- Purpose: carry the sprocket shaft of a rubber track, so that belt pull stays off the gearbox.
- Datum: the sprocket's middle plane; positions run outboard along the shaft.
- Side plate: inboard face at −66, hole 76.3 mm, four M10 bolts on a 110 mm circle, put in from outboard, reaching 11 mm past that face.
- Gearbox: mounting face at −82, four M8 screws on the same circle, 45° round, put in from inboard, reaching 12 mm. Its 62 mm pilot, 3.9 mm long, holds the bearings in.
- Bearings: two 6206 (62 × 16 mm), inboard faces at −78 and −16.
- Seal: 52 × 7 mm, outboard of the bearings.
- A turning hub with an 81 mm bore surrounds the outboard end, from −7 to its floor at 12.
- Load: 6.3 kN radial at the datum.
- Soil and water outside. 200 a year.

The pull acts at the sprocket, well outboard of the plate, so the housing is a short cantilever that reaches into the turning hub. It is turned from S355 bar.

A single 62 mm bore, H7, takes both bearings and the gearbox's pilot, so all three share one axis. It ends in a shoulder at 0, against which the outer bearing seats. Beyond it a 52 mm bore holds the seal. The nose ends at 10, which leaves 2 mm to the hub's floor.

The outside is 76 mm: a 7 mm wall, and 2.5 mm of gap inside the hub. At its root, by the flange, the bending stress is 6,300 × 66 / 24,000 = 17 MPa.

The flange is 132 mm across and 16 mm thick. It sits on the plate's inboard face and has both sets of threads, M10 and M8. The gearbox can therefore come off while the housing stays bolted to the plate.

CAD program (OpenSCAD, mm):

```openscad
// Bearing housing.

$fn = 180;

LEAD_IN = 0.5;
PLATE_T = 6;
PLATE_U = 60;  // inner faces of the side plates
PLATE_OUT = PLATE_U + PLATE_T;
DRIVE_BEARING = [30, 62, 16];
DRIVE_PCD = 110;
HOUSING_D = 76;
HOUSING_FLANGE = 132;
GEARBOX_U = -82;
HOUSING_NOSE_U = 10;
SEAL = [52, 35, 7];
DRIVE_BEARING_US = [-78, -16];  // inboard faces; the outer one reaches 7 into the sprocket's hub, and takes 1.13 times the belt's pull
HOUSING_STEPS = [
    [GEARBOX_U, [HOUSING_FLANGE, -PLATE_OUT], [HOUSING_D, HOUSING_NOSE_U]],
    [GEARBOX_U, [DRIVE_BEARING[1], DRIVE_BEARING_US[1] + DRIVE_BEARING[2]], [SEAL[0], HOUSING_NOSE_U]]
];
eps = 0.01;

// [diameter, z] along a turned face, with a lead-in on each edge that stands out; a shoulder's edge stays sharp.
function contour(steps, bore = false) =
    let (c = LEAD_IN, way = bore ? 1 : -1, last = len(steps) - 1)
    [for (k = [1 : last])
        let (d = steps[k][0], end = steps[k][1], z = k == 1 ? steps[0] : steps[k - 1][1])
        each concat(
            k == 1 || (steps[k - 1][0] - d) * way > 0
                ? [[d + way * 2 * c, z], [d, z + c]] : [[d, z]],
            k == last || (steps[k + 1][0] - d) * way > 0
                ? [[d, end - c], [d + way * 2 * c, end]] : [[d, end]]
        )
    ];

function reversed(points) = [for (i = [len(points) - 1 : -1 : 0]) points[i]];

module half_section(outside, inside) {
    polygon([for (p = concat(contour(outside), reversed(contour(inside, true)))) [p[0] / 2, p[1]]]);
}

module hole_circle(d, pcd, count, start) {
    for (k = [0 : count - 1])
        rotate([0, 0, start + 360 * k / count])
            translate([pcd / 2, 0, GEARBOX_U - eps])
                cylinder(d = d, h = -GEARBOX_U + eps);
}

module housing() {
    difference() {
        rotate_extrude()
            half_section(HOUSING_STEPS[0], HOUSING_STEPS[1]);
        // threads for the inner plate, and for the gear motor, which comes off inboard
        for (h = [[10, 0], [8, 45]])
            hole_circle(h[0], DRIVE_PCD, 4, h[1]);
    }
}

housing();
```
